Inside the column of a TV lift, a moving member carries the outer sleeve and the screen. Origin: lower end, middle of the column, on the rails' centre line; y points to the back, z up.

Two 750 mm guide rails stand on its sides, bases at x = ±73.5, with M4 screws every 120 mm from z = 10. A 6 mm head plate will be welded on top at z = 761. The lead screw's axis is at x = −43, y = −1.5; its nut hangs from a plate welded in at z = 139, and two of the nut's screws go in from above and behind. Facing the screw, the back needs M4 points at (x, z) = (58, 378), (58, 391), (44.75, 483), (44.75, 678) for cables and (47, 423) for earth.

Room in y is −12.5 to 25. Raised, it stands 635 mm above its guides with 520 N and 31 N m on top; lying level, it takes 82 N m at z = 711. 150 a year.

The rails want two parallel sides, and the screw and cables want open space between them. A channel gives both: 2 mm S355, 147 mm wide and 33 deep, laser cut and folded twice. At 761 mm long it runs from the rails' foot to the head plate. It stands from y = −9.5 to 23.5, with 1.5 mm free behind and 3 in front.

Seven holes down each side take the rail screws, with nuts inside. The cable and earth points are clinch studs in the back.

Six windows, 36 x 110 mm, open the back in three rows. The lowest row lies above the nut's plate and lets its rear screws in. Where two windows stand side by side, the channel alone still has about 1,160 mm³, so 31 N m makes 27 MPa; lying level, 82 N m on the full 1,250 mm³ makes 66. A pair of rail screw holes cuts these sections to about 940 and 1,000 mm³, and the stresses there reach 33 and 82 MPa, well under the steel's 355. The head plate, welded on, and the guides, which hold both rails, keep the open section from spreading; the nut's plate stiffens only the corner by the screw.

The part in CadQuery (millimetres):

```python
"""Mast. Here y is 112.5 more, and z 22 more, than from the brief's origin."""

import cadquery as cq

CLEAR = {3: 3.4, 4: 4.5, 5: 5.5, 6: 6.6, 8: 9}  # clearance holes
CLIP_REACH = 7
SCREEN_LOOM = 12.5
LIFT_GUIDE = dict(wide=15, high=15, long=61.4, across=34, over=28, skirt=4.3, screw=4, holes=(26, 26), deep=5)
GUIDE_SHIM = 1
RAIL_PITCH = 60
COLUMN_Y = 112.5
POST_X = 115
POST = (25, 50)
SCREW_X = -43
DUCT_Y = 100
LIFT_WIDE = 27
LIFT_BEND = 35
EAR_T = 3.5
EAR_HOLES = (20, 33)
LIFT_ANCHOR, LIFT_DRIVER_Z = (-12, DUCT_Y + EAR_T + LIFT_WIDE / 2, 670), 380
LIFT_DRIVER_X = LIFT_ANCHOR[0] + 2 * LIFT_BEND
MAST_T, MAST_Y, MAST_Z = 2, (103, 136), (22, 783)
MAST_HALF = POST_X - POST[0] / 2 - GUIDE_SHIM - LIFT_GUIDE["over"]
MAST_WINDOWS, MAST_WINDOW = [(x, z) for x in (SCREW_X, 20) for z in (280, 430, 580)], (36, 110)
MAST_EARTH, MAST_CLIPS = (47, 445), [(LIFT_DRIVER_X - CLIP_REACH - SCREEN_LOOM / 2, z) for z in (505, 700)]
DRIVER_STUDS = [(LIFT_DRIVER_X, LIFT_DRIVER_Z + z) for z in EAR_HOLES]
LIFT_RAIL_SCREWS = range(10, 750, 2 * RAIL_PITCH)


def block(half, deep, r):
    """A block the height of the mast, from its open edges back, with its two back corners rounded."""
    return (
        cq.Workplane("XY", origin=(0, MAST_Y[0], MAST_Z[0]))
        .box(2 * half, deep, MAST_Z[1] - MAST_Z[0], centered=(True, False, False))
        .edges("|Z and >Y")
        .fillet(r)
    )


# folded channel, with an inside radius of its thickness
depth = MAST_Y[1] - MAST_Y[0]
mast = block(MAST_HALF, depth, 2 * MAST_T).cut(block(MAST_HALF - MAST_T, depth - MAST_T, MAST_T))

# windows and screw holes in the back
back = cq.Workplane("XZ", origin=(0, MAST_Y[1], 0))
windows = back.pushPoints(MAST_WINDOWS).rect(*MAST_WINDOW).extrude(MAST_T).edges("|Y").fillet(12)
holes = back.pushPoints([MAST_EARTH, *MAST_CLIPS, *DRIVER_STUDS]).circle(4 / 2).extrude(MAST_T)

# rail screws through both sides
rail_screws = (
    cq.Workplane("YZ")
    .pushPoints([(COLUMN_Y, MAST_Z[0] + z) for z in LIFT_RAIL_SCREWS])
    .circle(CLEAR[4] / 2)
    .extrude(MAST_HALF, both=True)
)

result = mast.cut(windows).cut(holes).cut(rail_screws)
```
